A tugger's sprung drive unit hangs from a flat bridge, which is screwed up from below against one bearer along each flank of the welded body. Design that bearer; 600 are needed a year. With the datum on the drive's swivel axis, x outward and y rearward, the flank's inside face is at x = 201. Bulkheads of 3 and 4 mm sheet face the bearer at y = −235 and y = 199, and may be slotted. The bridge brings M8 screws at (186, ±60) and a 6.6 mm hole for a 6 mm dowel at (186, 0). The springs push each bearer up with about 325 N. An emergency stop adds a fore-and-aft couple of 103 Nm, so up to about 1 kN acts on the bearer at one of the screws. The drive unit must come out for service and go back in the same place.

Service decides the fastening: the screws must go in from below with nothing to hold above, so the bearer itself is tapped. S235 plate of 10 mm gives M8 a thread of 1.25 diameters. Between the two threads a reamed 6 mm hole takes the dowel, which brings the unit back to within 0.3 mm of its place.

The strip is 29.9 mm wide and 434 mm long, and is welded along the flank, so it doesn't have to span freely between the bulkheads. At a screw, 1 kN acts 15 mm from the flank; even if only 30 mm of the strip's length helps, that is 15 Nm on 500 mm³, or 30 MPa.

A tab 16 mm wide at each end plugs into its bulkhead and sets the height for welding. All holes go straight through, so one laser-cut part turned over serves the other flank.

CAD program (FreeCAD, mm):

```python
"""Stringer. The left one; turned over, it is the right one."""

import FreeCAD as App
import Part
from FreeCAD import Vector

HALF_W = 204
WALL = 3
INNER = HALF_W - WALL
SLIP = 0.1
INSIDE = INNER - SLIP
STEP_Y = -238
TAPPED_T = 4  # sheet that takes M4 screws is one diameter thick
MID_Y = 203
BEARER_T = 10
STRINGER_X = (171, INSIDE)
BEARER_TAB = 16
BRIDGE_SCREWS, BRIDGE_DOWELS = [(x, y) for x in (-186, 186) for y in (-60, 60)], [(-186, 0), (186, 0)]


def rect(x0, x1, y0, y1):
    return Part.makeBox(x1 - x0, y1 - y0, BEARER_T, Vector(x0, y0, -BEARER_T / 2))


def holes(d, points):
    return [Part.makeCylinder(d / 2, BEARER_T + 2, Vector(x, y, -BEARER_T / 2 - 1)) for x, y in points]


STRINGER_TAB = sum(STRINGER_X) / 2 - 2


def on_left(points):
    return [p for p in points if p[0] > 0]


front, back = STEP_Y + WALL, MID_Y - TAPPED_T
p = rect(*STRINGER_X, front, back)
p = p.fuse(rect(STRINGER_TAB - BEARER_TAB / 2, STRINGER_TAB + BEARER_TAB / 2, STEP_Y, MID_Y)).removeSplitter()
p = p.cut(holes(8, on_left(BRIDGE_SCREWS)) + holes(6, on_left(BRIDGE_DOWELS)))

result = p
Part.show(result)
```
